When our trolling motor is stowed, its round body lies across the deck mount. This part carries it on the right-hand side.

Datum: deck z = 0, x forward from the steering axis, y outward from the mid-plane.

- Motor body: 92 mm diameter, axis across the boat at x = 62, z = 131.5. It slides on from the front and must not run on aft.
- Mount wall: aluminium, y = 46.5 to 51.5, top edge at z = 58, sawn front end at x = 78. It has M5 threads at x = 26 and 60, z = 40.5.
- Room: the side cover leaves everything ahead of x = 7 free, out to y = 59. Around the two M5 threads it is hollow out to y = 80, which leaves room for screw heads. The tilting housing needs y below 45.

Load: half of a 7 kg motor at 3 g, about 100 N down. Sun, spray, wet hands and boots. 30,000 a year.

The load should go into the mount's wall, not into two screws. So the rest hooks over the wall: it reaches in to y = 46 above the top edge and sits less than 0.1 mm over it. Four 2.4 mm ribs stand right above that edge. The M5 screws pass through 5.5 mm holes in 12 mm bosses and only hold the rest against the wall.

The top is flat at z = 84.2, 1.3 mm below the body's nominal underside, so the motor slides on without catching and is carried as soon as it sags or bounces. At the rear the top sweeps up to z = 105.5 and stops the body from running aft. The front end drops down over the sawn end of the wall.

I mould it in PA6-GF30, pulled outward. It is a shell with about 3 mm of wall, open toward the mid-plane, so the ribs and bosses need no slides.

CAD program (FreeCAD, mm):

```python
"""Right motor rest. Outward is -y here: the brief's y = 46 is y = -46."""

import FreeCAD as App
import Part
from FreeCAD import Vector
from math import atan2, copysign, cos, radians, tan

BASE_X = (-338, 78)
BASE_H = 58
BASE_IN = 46.5
BASE_OUT = 51.5
REST_SCREWS = [(26, 40.5), (60, 40.5)]
MOUNT_THREAD = 5
REST_OUT = 58.5
REST = [(8, 22, 2), (79, 22, 2), (79, 1, 1), (91, 1, 2), (95, 21, 30), (102.5, 39, 20), (102.5, 84.2, 22), (35.5, 84.2, 40), (21.5, 105.5, 3), (8, 105.5, 5)]


def box(x0, x1, z0, z1, r=0):
    return [(x0, z0, r), (x1, z0, r), (x1, z1, r), (x0, z1, r)]


def outline(corners, height, inset=0):
    """A closed wire through corners (x, z, radius), drawn `inset` further in."""
    points = [Vector(x, -height, z) for x, z, _ in corners]
    before, after = points[-1:] + points[:-1], points[1:] + points[:1]
    turns = []
    for a, b, c, corner in zip(before, points, after, corners):
        u, v = (b - a).normalize(), (c - b).normalize()
        half = atan2(-u.cross(v).y, u.dot(v)) / 2
        left = Vector(-u.z - v.z, 0, u.x + v.x).normalize()
        tip, way = b + left * (inset / cos(half)), copysign(1, half)
        r = max(corner[2] - inset * way, 0.3) if corner[2] else 0
        reach = r * tan(abs(half))
        start, end = tip - u * reach, tip + v * reach
        middle = tip + left * (way * r * (1 / cos(half) - 1))
        turns.append((r, start, middle, end))

    edges = []
    for (r, start, middle, end), following in zip(turns, turns[1:] + turns[:1]):
        if r:
            edges.append(Part.Arc(start, middle, end).toShape())
        edges.append(Part.LineSegment(end, following[1]).toShape())
    return Part.Wire(edges)


def drafted(corners, *levels):
    """An outline raised through levels (height, inset)."""
    return Part.makeLoft([outline(corners, height, inset) for height, inset in levels], True, True)


def rib(corners, z0, z1, draft=0.7):
    """An outline at z0 that narrows toward z1."""
    return drafted(corners, (z0, 0), (z1, abs(z1 - z0) * tan(radians(draft))))


rim = BASE_IN - 0.5
boss_h = REST_OUT - BASE_OUT

# the hollow, less the ribs and screw bosses that stand in it
hollow = drafted(REST, (rim, 3.2), (REST_OUT - 3, 3.4))
for x in (27, 44, 61, 76):
    hollow = hollow.cut(rib(box(x - 1.2, x + 1.2, BASE_H - 8, 110), REST_OUT, rim))
for x, z in REST_SCREWS:
    hollow = hollow.cut(
        Part.makeCone(6, 6 - boss_h * tan(radians(1)), boss_h, Vector(x, -REST_OUT, z), Vector(0, 1, 0))
    )

rest_relief = rib(box(-10, BASE_X[1] + 0.5, -10, BASE_H + 0.1), BASE_IN - 1.5, BASE_OUT)

result = drafted(REST, (rim, 0), (REST_OUT - 2.5, 0.2), (REST_OUT, 2.5))
result = result.cut(hollow).cut(rest_relief)
for x, z in REST_SCREWS:
    result = result.cut(
        Part.makeCylinder((MOUNT_THREAD + 0.5) / 2, boss_h, Vector(x, -BASE_OUT, z), Vector(0, -1, 0))
    )
result = result.removeSplitter()

Part.show(result)
```
